Background: each guide rod of a mower deck stands in a round boss under the deck's thin top sheet. The boss needs bracing forward to a cross rib, or the sheet would flex.

Requirements, from the rod's axis and the sheet's underside:
- The boss has a radius of 25 mm and is 36 mm deep, with a 1 mm chamfer at its lower edge.
- The rib is a 31.75 mm angle, 3 mm thick. Its upright leg faces the boss at 306 mm; its flat leg lies against the sheet and reaches back to 277 mm.
- Weld to boss, sheet and rib.
- On a 35 degree slope the rod brings a fore-and-aft moment of 112 N m.
- Blades pass 45 mm below the sheet.
- 600 a year; wet clippings.

I set a flat bar on edge, because depth is what resists the moment. It is laser-cut from 9.53 mm S235.

At the boss it is 35 mm deep, ending where the boss's chamfer begins. Its section modulus there is 9.53 × 35² / 6 = 1,950 mm³. If it took the whole 112 N m alone, the stress would be 58 MPa. It also stays 10 mm above the blades.

The moment fades toward the rib, so the lower edge rises to 22 mm there. That lies within the rib's upright leg, with room for a weld below.

A notch in the upper edge, 3.5 mm deep and 31.75 mm long, clears the rib's flat leg by 0.5 mm in height and 3 mm in length. The bar can then lie against the sheet over the rest of its length.

The part in CadQuery (millimetres):

```python
"""Front keel."""

import cadquery as cq

T10 = 9.53
GUIDE_Y = -69
ROD_BOSS_D = 50
ROD_BOSS_H = 36
RIB, RIB_WALL, RIB_Y, KEEL_TIP = 31.75, 3, (-378, 332), 22

end = RIB_Y[0] + RIB_WALL
notch = RIB

root, tip = -ROD_BOSS_D / 2, end - GUIDE_Y

result = (
    cq.Workplane("YZ")
    .polyline([
        (root, 0),
        (root, 1 - ROD_BOSS_H),
        (tip, -KEEL_TIP),
        (tip, -RIB_WALL - 0.5),
        (tip + notch, -RIB_WALL - 0.5),
        (tip + notch, 0),
    ])
    .close()
    .extrude(T10 / 2, both=True)
)
```
